Needed: the slow, heavily loaded wheel ahead of a servo's last gear stage, 200,000 a year. At stall it passes 0.66 N m to the pinion fixed in its middle, and the load reverses.

The driver is a hardened steel pinion with 12 teeth, module 0.3, 20 degrees, shift +0.3, at 9.0 mm centres; the ratio is 4 to 1.

The pinion in the middle is hardened steel too: 13 teeth, module 0.4, 20 degrees, shift +0.3, thinned by 0.015 mm, with an end 2.6 mm long on which the tips are ground to 5.5 mm across. Its flanks are as hobbed and hardened, so they vary a little.

Heights from the top of the output wheel, which turns below: the driver's teeth reach from 0 to 3.1 mm and a bearing housing hangs at 3.2 mm. The output shaft's hub passes 7.7 mm from this axis. Running is at 200 rpm in grease.

At stall the teeth carry 660 / 7.2 = 92 N against a hardened pinion, too much for brass teeth of this size. I use 42CrMo4, hardened to 50 HRC.

The wheel has 48 teeth, module 0.3, with a shift of -0.3 to match the driver. Over the tips it is 14.82 mm and passes the output hub by 0.29 mm. A face of 2.2 mm leaves 0.5 mm to the output wheel and 0.5 mm to the bearing housing.

Two hard parts cannot scrape each other to fit, so only the accurate surfaces are tight. The broached hole is 0.02 mm under the stub's ground tips, while its flanks have 0.02 mm of play and act as a key. A 4.7 mm pilot hole clears the root fillets, and the entry is countersunk.

The blank is turned, broached and hobbed soft, then hardened. Teeth are thinned by only 0.015 mm, because play this late in the train shows at the horn.

The model, in CadQuery:

```python
"""Third wheel, drawn upside down: z = 0 is its upper face in the servo, 2.7 mm above the output wheel. The pinion goes in from below, at z = 2.2."""

import math
import cadquery as cq

GEAR_CHAMFER = 0.1


class Teeth:
    def __init__(self, module, count, shift, face, thinning, chamfer=GEAR_CHAMFER):
        self.module, self.count, self.shift = module, count, shift
        self.face, self.thinning, self.chamfer = face, thinning, chamfer


PRESSURE_ANGLE, SHIFT = 20, 0.3
SLOW = 0.015
WHEEL_3 = Teeth(0.3, 48, -SHIFT, 2.2, SLOW)
PINION_3 = Teeth(0.4, 13, SHIFT, 4.7, SLOW)
PROUD = 0.1  # a thrust face, above what surrounds it
STUB_PRESS = 0.015  # here it only carries the hole's outline past the tips, where a circle trims it; STUB_3 sets its own fits


class Stub:
    def __init__(self, d, pilot_d, length, tip_press=STUB_PRESS, flank_press=STUB_PRESS):
        self.d, self.pilot_d, self.length = d, pilot_d, length
        self.tip_press, self.flank_press = tip_press, flank_press


STUB_3 = Stub(5.5, 4.7, WHEEL_3.face + 4 * PROUD, 0.02, -0.02)  # hard in hard: tight on its ground tips only, and keyed by its flanks
STUB_MOUTH, STUB_MOUTH_ANGLE = 0.2, 120


def tip_d(teeth):
    return teeth.module * (teeth.count + 2 + 2 * teeth.shift)


def root_d(teeth):
    return teeth.module * (teeth.count - 2.5 + 2 * teeth.shift)


def polar(radius, angle):
    return radius * math.cos(angle), radius * math.sin(angle)


def half_tooth(teeth, radius):
    """Half the angle that an involute tooth takes at that radius."""
    alpha, pitch_r = math.radians(PRESSURE_ANGLE), teeth.module * teeth.count / 2
    thickness = teeth.module * (math.pi / 2 + 2 * teeth.shift * math.tan(alpha)) - teeth.thinning
    roll = math.acos(min(pitch_r * math.cos(alpha) / radius, 1))
    return thickness / 2 / pitch_r + (math.tan(alpha) - alpha) - (math.tan(roll) - roll)


def tooth_gaps(teeth):
    """The gaps that the hob cuts; a tooth stands on +x."""
    root, tip = root_d(teeth) / 2, tip_d(teeth) / 2 + 0.02
    base = teeth.module * teeth.count / 2 * math.cos(math.radians(PRESSURE_ANGLE))
    pitch = 2 * math.pi / teeth.count
    radii = (root, base, (base + tip) / 2, tip)
    left = [polar(r, half_tooth(teeth, r)) for r in radii]
    right = [polar(r, pitch - half_tooth(teeth, r)) for r in radii]
    gap = (
        cq.Workplane("XY")
        .moveTo(*left[0])
        .lineTo(*left[1])
        .threePointArc(left[2], left[3])
        .lineTo(*polar(tip + teeth.module, pitch / 2))
        .lineTo(*right[3])
        .threePointArc(right[2], right[1])
        .lineTo(*right[0])
        .threePointArc(polar(root, pitch / 2), left[0])
        .close()
        .extrude(teeth.face)
    )
    return gap.newObject(
        [gap.val().rotate(cq.Vector(0, 0, 0), cq.Vector(0, 0, 1), math.degrees(k * pitch)) for k in range(teeth.count)]
    )


def stub_outline(pinion, stub, past=0, steps=4):
    """The broached hole that takes a pinion's stub; it follows the flanks and the round tips of its teeth."""
    inner, outer = stub.pilot_d / 2 - 0.02, (stub.d - stub.tip_press) / 2 + past
    radii, pitch = [inner + (outer - inner) * k / steps for k in range(steps + 1)], 2 * math.pi / pinion.count
    side = [(r, half_tooth(pinion, r) - stub.flank_press / 2 / r) for r in radii]
    tip = [(outer, side[-1][1] * (2 * k / steps - 1)) for k in range(1, steps)]
    return [polar(r, k * pitch + a) for k in range(pinion.count) for r, a in [(r, -a) for r, a in side] + tip + side[::-1]]


def disc_blank(teeth):
    """Section of a plain wheel's rim."""
    c, tip_r = GEAR_CHAMFER, tip_d(teeth) / 2
    return [(tip_r - c, 0), (tip_r, c), (tip_r, teeth.face - c), (tip_r - c, teeth.face)]


wheel = WHEEL_3
blank = [(0, 0), *disc_blank(WHEEL_3), (0, WHEEL_3.face)]
pinion = PINION_3
stub = STUB_3

height = max(z for r, z in blank)
stub_hole = (
    cq.Workplane("XY")
    .polyline(stub_outline(pinion, stub, STUB_PRESS))
    .close()
    .extrude(height)
    .intersect(cq.Workplane("XY").circle((stub.d - stub.tip_press) / 2).extrude(height))
)
gear = (
    cq.Workplane("XZ")
    .polyline(blank)
    .close()
    .revolve(360, (0, 0), (0, 1))
    .copyWorkplane(cq.Workplane("XY", origin=(0, 0, height)))
    .cskHole(stub.pilot_d, stub.d + 2 * STUB_MOUTH, STUB_MOUTH_ANGLE)
    .cut(stub_hole)
    .cut(tooth_gaps(wheel))
)

result = gear
```
